We need a ledge along each side of a spin coater's deck, to hold up the edge of its 4 mm top plate between two cross-rails. One design should serve both sides.

Take x and y from the spindle axis and z from the plate's underside. The deck's wall is 1.2 mm DC01, with its inner face at x 188.8 and its top edge at z −1. The cross-rails end at y ±127, with their tops at z 0. A deck screw sits at (176, 0), about 49 mm down; it is put in from above with a 9 mm washer. On one side the lid lock's housing reaches out to x 167.

By estimate the deck's walls yield from 295 N on the plate, so design for that much on one ledge. Spilt solvent can reach the outside. Make 300 a year.

A plain angle does this: one leg against the wall, one under the plate. It is laser-cut from 1.2 mm DC01 and folded once. The wall has the same thickness and steel, so the two spot-weld well and are powder-coated together.

The upright leg is 14 mm deep. The ledge is 20 mm wide, which leaves 1.8 mm to the lock's housing. Its top lies at z 0, level with the cross-rails, so the plate rests on a flat surface and not on the wall's cut edge 1 mm lower.

With 295 N spread along the ledge's free edge, the fold sees most at its lower end, 19.4 mm away in the middle of the upright leg's thickness: 295 × 19.4 = 5,700 N mm. The section has 253 × 1.2² / 6 = 61 mm³, so the stress is about 94 MPa; DC01 yields from 140.

The length of 253.2 mm leaves 0.4 mm at each end for the welded frame's errors. One 9.5 mm hole in the middle passes the deck screw and its washer. Being symmetrical, the rail fits either side when turned round.

CAD program (build123d, mm):

```python
"""Side rail. Spot-welded inside the deck's side, it closes the frame on which the top plate lies"""

from build123d import *

WIDTH = 380
SHEET, BEND_R = 1.2, 1.2
MITRE_GAP = 0.4
WALL_X = WIDTH / 2 - SHEET
RAIL_Y = 127
RAIL_LAP = 14
SIDE_RAIL_W = 20
KEY_HOLE = 9.5
DECK_SCREW_X = 176
UP = (Align.CENTER, Align.CENTER, Align.MIN)
DOWN = (Align.CENTER, Align.CENTER, Align.MAX)


def outline(points, plane=Plane.XZ):
    """A closed sketch; a corner (u, v, r) is rounded by r, or chamfered if r is negative."""
    with BuildSketch(plane) as sketch:
        with BuildLine():
            Polyline(*[p[:2] for p in points], close=True)
        make_face()
        for u, v, r in (p for p in points if len(p) == 3):
            corner = sketch.vertices().sort_by_distance((u, v, 0))[0]
            if r > 0:
                fillet(corner, r)
            else:
                chamfer(corner, -r)
    return sketch.sketch


def sheet_section(points, thickness, plane=Plane.XZ):
    """The section of a sheet that lies on the left of a line; a corner (u, v, r) is bent with that inside radius."""
    spots = [Vector(*p[:2]) for p in points]
    ways = [(b - a).normalized() for a, b in zip(spots, spots[1:])]
    near, far = [], []
    for p, spot, before, after in zip(points, spots, ways[:1] + ways, ways + ways[-1:]):
        across = spot + Vector(0, 0, 1).cross(before + after) * (thickness / (1 + before.dot(after)))
        left = before.cross(after).Z > 0
        near.append((spot.X, spot.Y, *[r + thickness * left for r in p[2:]]))
        far.append((across.X, across.Y, *[r + thickness * (not left) for r in p[2:]]))
    return outline(near + far[::-1], plane)


def holes(plane, points, diameter, depth):
    """Holes from a plane: along its normal, or against it if the depth is negative."""
    with Locations(plane), Locations(*points):
        Cylinder(diameter / 2, abs(depth), align=UP if depth > 0 else DOWN, mode=Mode.SUBTRACT)


with BuildPart() as part:
    extrude(sheet_section([(WALL_X, -RAIL_LAP), (WALL_X, 0, BEND_R), (WALL_X - SIDE_RAIL_W, 0)], SHEET), RAIL_Y - MITRE_GAP, both=True)
    holes(Plane.XY, [(DECK_SCREW_X, 0)], KEY_HOLE, -SHEET)

result = part.part
```
